- Holds a sleeved bundle of hoses and weld cables, Ø40, on a flat seat near a robot's tool flange.
- Each seat has two M6 threads, 54 mm apart and 16 deep, one on either side of the bundle.
- The flange turns 220° either way at 190°/s and winds the bundle round itself. The bundle mustn't creep, and its sleeve mustn't be cut.
- Spatter and water around it.
- Three per robot, so 1,200 a year.

A metal strap would be thinner, but its edges would work into the sleeve with every turn. I mill the saddle from acetal plate, which is smooth and unharmed by water. At 1,200 a year a mould is hardly worth its price for so plain a shape.

It is an 18 mm wide bridge with a 40 mm slot, 38 mm high and rounded at the top, so it closes round the bundle and squeezes it. The bridge is 47 mm high, which leaves 9 mm over the bundle, and 70 mm long.

Two needs shape the slot. If it were 40 mm high, it wouldn't squeeze the bundle, which could then creep: at 38 mm it presses the bundle 2 mm flatter against the seat, and its square lower corners leave the bundle room to give way. And sharp edges where the bundle leaves the slot could cut the sleeve: they are rounded by 3 mm on both faces, which leaves the middle 12 mm of the bridge to grip in full.

The two 6.6 mm holes run down the full height of the legs. The screws therefore press solid acetal onto the seat instead of bending the bridge, and the slot alone sets the grip. M6 × 60 screws reach 13 mm into the threads.

The part in CadQuery (millimetres):

```python
"""Hose saddle. It stands on its seat at y = 0, with y up and the bundle along z."""

import cadquery as cq

CLEAR = {3: 3.4, 4: 4.5, 5: 5.5, 6: 6.6, 8: 9, 10: 11, 12: 13.5, 16: 17.5, 20: 22}

BUNDLE, SADDLE_WIDE, SADDLE_SEAT, SADDLE_BOLTS = 40, 18, 47, [(-27, 0), (27, 0)]
SLOT_HIGH, SLOT_EDGE = BUNDLE - 2, 3  # the squeeze keeps the bundle from creeping; the rounding spares its sleeve, and runs out at the slot's square feet

slot = (
    cq.Workplane("XY")
    .box(BUNDLE, SLOT_HIGH, SADDLE_WIDE, centered=(True, False, False))
    .edges("|Z and >Y")
    .fillet(BUNDLE / 2 - 0.5)
)

plate = (
    cq.Workplane("XY")
    .box(70, SADDLE_SEAT, SADDLE_WIDE, centered=(True, False, False))
    .edges("|Z and >Y")
    .fillet(3)
    .edges("|Z and <Y")
    .fillet(1)
    .cut(slot)
)

plate = (
    plate.faces("|Z")
    .edges(cq.selectors.BoxSelector((-BUNDLE / 2 - 1, -1, -1), (BUNDLE / 2 + 1, SLOT_HIGH + 1, SADDLE_WIDE + 1)))
    .fillet(SLOT_EDGE)  # only the slot's edges
)

result = (
    plate.copyWorkplane(cq.Workplane("XZ", origin=(0, 0, SADDLE_WIDE / 2)))
    .pushPoints(SADDLE_BOLTS)
    .circle(CLEAR[6] / 2)
    .cutThruAll()
)
```
